Turning a knob at the left of a microscope stage moves the slide sideways through this screw.

Datum: inner face of the guide's right end wall, z = 0, positive towards the knob.
- Right wall: 3 mm thick, 3 mm hole. Outside it come a wave washer (3.1 x 5.6 mm, 0.6 mm fitted, 15 N) and a 0.6 mm clip for a 2.3 mm groove.
- Left wall: inner face at z = 70, 3 mm thick, 5 mm hole.
- Nut: 18 mm long, thread 4.76 x 1.058 mm. It runs from wall to wall and is already in the guide when the screw goes in from the left.
- Knob: pressed on, bore 2.8 mm and 8.5 deep, face at z = 89.5.
- The screw must have no end play. It moves 1 N and turns with about 20 N mm.
- 300 a year.

Assembly from the left settles the order of diameters: they must grow towards the knob. The right journal is 2.96 mm, the thread 4.76 and the left journal 4.96 mm, so the thread passes the left hole and the journal then fills it.

End play is taken up at the right wall only. A shoulder 3.8 mm across bears inside it, and the washer pulls from outside against the clip. The groove is 0.7 mm wide and takes its load at z = -4.2, which leaves the washer its 0.6 mm. Heat can then lengthen the screw freely to the left.

The thread stops at z = 64, in a neck of 3.3 mm where the tool runs out. This thread, 3/16 x 24 Whitworth, has a core of 4.76 - 1.28 x 1.058 = 3.41 mm, so in a neck of 3.5 mm the tool would still cut almost 0.05 mm deep. At 3.3 mm it clears the neck by just over 0.05 mm all round. The neck is turned before the thread is cut. At the left end of its travel the nut still has 12 of its 18 mm on the thread.

Beyond the wall a 3.2 mm stem leads to the knob's seat, 2.82 mm across its knurl and 7 mm long. I turn the screw in alloy steel, since it is slender, 101.7 mm long, and wears against its nut.

The model, in OpenSCAD:

```openscad
// Lead screw. z = 0 is the shoulder that bears inside the far end of the guide.

$fn = 96;

PLAY = 0.04;
WAVE_GAP = 0.6;
CLIP_T = 0.6;  // DIN 6799
CLIP_GROOVE = 0.7;
KNOB_SEAT_D = 2.8;
KNOB_SEAT_L = 7;
CROSS_KNOB_X = -62.5;
STEM_D = 3.2;
GUIDE_X = [-46, 30];
GUIDE_END = 3;
LEAD_D = 4.76;

// Corners of the groove for an E-clip; its load is borne by the wall above (1) or below (-1) it.
function clip_groove(r, wall, way, groove_d) =
    let (low = min(wall, wall - way * CLIP_GROOVE),
         high = max(wall, wall - way * CLIP_GROOVE))
    [[r, low], [groove_d / 2, low], [groove_d / 2, high], [r, high]];

// Corners of the knurled end on which a knob is pressed.
function knob_seat(r, shoulder, d = KNOB_SEAT_D, length = KNOB_SEAT_L) =
    let (seat = d / 2 + 0.01, end = shoulder + length)
    [[r, shoulder], [seat, shoulder], [seat, end - 0.5], [seat - 0.2, end], [0, end]];

ROOM_X = [GUIDE_X[0] + GUIDE_END, GUIDE_X[1] - GUIDE_END];
LEAD_L = ROOM_X[1] - ROOM_X[0];

r = (3 - PLAY) / 2;
journal = 2.48;

module screw() {
    rotate_extrude()
        polygon([
            [0, -GUIDE_END - 2.2],
            [r, -GUIDE_END - 2.2],
            each clip_groove(r, -GUIDE_END - CLIP_T - WAVE_GAP, -1, 2.3),
            [r, 0],
            [1.9, 0],
            [LEAD_D / 2, 0.5],
            [LEAD_D / 2, LEAD_L - 6],
            [1.65, LEAD_L - 6],  // neck, thinner than the thread's core of 3.41
            [1.65, LEAD_L],
            [journal, LEAD_L],
            [journal, LEAD_L + GUIDE_END],
            [STEM_D / 2, LEAD_L + GUIDE_END + 1],
            each knob_seat(STEM_D / 2, ROOM_X[1] - CROSS_KNOB_X)
        ]);
}

screw();
```
